A fixed ring is wanted to close the space round a robot's turning tool flange, so that no dust enters and no finger meets a moving edge. From the front rim of the frame that carries it, forward positive, the frame offers a 91 mm bore inside a 99 mm outside and may be entered by up to 8 mm; the tool flange, 85 mm across, turns between +8 and +23 mm at up to 180°/s, and behind it an 82 mm hub wears a foam strip, 3 mm thick when free, from about +2 to +8 mm, which should slide in a gap of 2 mm. Toward a camera beside the tool the frame's bore is open for 164°; a moulded cover closes the frame there up to +19 mm, with a round hollow for the ring, 97.4 mm across at the rim and 98.2 mm at the front. The ring bears only knocks and splashes, and 400 are fitted a year.

All that the ring fits is round about one axis, so it is turned from aluminium tube, which leaves little to cut away, and painted, save the spigot, where paint would fill the bond line.

One plain bore of 86 mm does both inner jobs. It leaves 2 mm round the hub, where the 3 mm foam is squeezed by a third, and 0.5 mm round the tool flange, too narrow for a finger.

At the rear a spigot 5 mm long, 0.04 mm smaller in radius than the frame's bore, is bonded in over the 196° where the frame is round. There is no load that would call for screws. The shoulder above it rests on the frame's rim and sets the ring's depth.

Toward the camera the ring alone does not keep dust out: a gap of 1.2 mm stays open between it and the front of the cover, and a slit of about 3 mm by 16 mm at each of the cover's two ends. From the foot of each slit a hole into the frame, up to 1.8 mm wide, runs on beside the ring for 4 mm outside the cover. Gap, slits and holes are therefore all filled with silicone, down to the frame's rim, once the cover is on. It is a neutral alkoxy paste, which bridges 3 mm without running and harms neither the moulded cover nor the aluminium. Whoever takes the cover off must cut the silicone, and fill anew afterwards.

The outside is 97 mm, 1 mm inside the frame where this is round. The front ends at +21 mm, 2 mm short of the tool flange's face, so a flat tool plate cannot rub on it. The rear mouth of the bore is coned, so the ring slides over the foam without catching it.

The model, in CadQuery:

```python
"""Flange ring. Z is the tool's axis and points forward; the frame's front rim is at Z = 221."""

import cadquery as cq

GLUE = 0.04               # radial bond line
LEAD_IN = 0.5
HEAD_R = 49.5
HEAD_WALL = 4
BAND_FRONT = 221
HEAD_FRONT = 242
FLANGE_R = 42.5


def flange_ring_outline():
    """The outside stands clear of the camera's cover; silicone fills the space between them."""
    bore, spigot, rim = FLANGE_R + 0.5, HEAD_R - HEAD_WALL - GLUE, HEAD_R - 1
    return [(bore + 0.3, HEAD_FRONT), (rim - 2, HEAD_FRONT), (rim - 0.6, HEAD_FRONT - 1.4), (rim, BAND_FRONT + 3), (rim, BAND_FRONT + 0.3), (rim - 0.3, BAND_FRONT), (spigot, BAND_FRONT),
            (spigot, BAND_FRONT - 4.5), (spigot - LEAD_IN, BAND_FRONT - 5), (bore + 1.2, BAND_FRONT - 5), (bore, BAND_FRONT - 2), (bore, HEAD_FRONT - 0.3)]


result = (
    cq.Workplane("XZ")
    .polyline(flange_ring_outline())
    .close()
    .revolve(360, (0, 0, 0), (0, 1, 0))
)
```
